Inside a welded machine cabinet, the electrical mounting plate hangs on two uprights, and I need that upright. It stands between two horizontal 40 x 40 steel tubes, one above the other, with 513.5 mm clear between their faces. Its front must be flush with theirs.

The plate hangs on two M6 weld studs on the front face, 78.5 and 438.5 above the lower tube. The loaded plate weighs about 11 kg, shared by two uprights. The upper tube also carries part of a robot arm, so allow 300 N down through each upright. The whole cabinet is welded and then powder coated. We need 240 a year.

The upright has to fill a fixed gap, sit flush with 40 mm tubes and give two studs a flat to weld to. The same 40 x 40 x 2 square tube in S235 does all three. It is sawn to 513.5 mm and welded at both ends.

Strength isn't the issue: 300 N on about 295 mm² of steel is 1 MPa. The 2 mm wall is there for welding. With 4 mm outside corners, the front keeps a flat 32 mm wide, ample for an M6 stud.

Welding closes both ends, and the trapped air would blow through the last of the seam. A 4 mm vent hole at mid-length lets it out. The hole is in the rear face, away from the studs and the plate.

The model, in FreeCAD:

```python
"""Plate post. Origin on its axis at mid-length, z up and +y to the rear; the lower tube's face is at z = -256.75."""

import FreeCAD as App
import Part
from FreeCAD import Vector

SHEET = 1.5  # panels and covers, bent at a radius of one thickness
PY = Vector(0, 1, 0)

BOTTOM_Z = 80
TABLE_Z = 680
TABLE_T = 5
TUBE, TUBE_WALL, TUBE_R = 40, 2, 4  # frame of square tube
FRAME_Z0, FRAME_Z1 = BOTTOM_Z + SHEET, TABLE_Z - TABLE_T


def pad(width, length, radius, z0, z1):
    box = Part.makeBox(width, length, z1 - z0, Vector(-width / 2, -length / 2, z0))
    uprights = [e for e in box.Edges if abs(e.CenterOfMass.z - (z0 + z1) / 2) < 1e-6]
    return box.makeFillet(radius, uprights)


def square_tube(length):
    outer = pad(TUBE, TUBE, TUBE_R, -length / 2, length / 2)
    bore = pad(TUBE - 2 * TUBE_WALL, TUBE - 2 * TUBE_WALL, TUBE_R - TUBE_WALL, -length / 2, length / 2)
    vent = Part.makeCylinder(4 / 2, TUBE, Vector(0, 0, 0), PY)  # vent for welding
    return outer.cut(bore).cut(vent)


post = square_tube(FRAME_Z1 - FRAME_Z0 - 2 * TUBE)

result = post
Part.show(result)
```
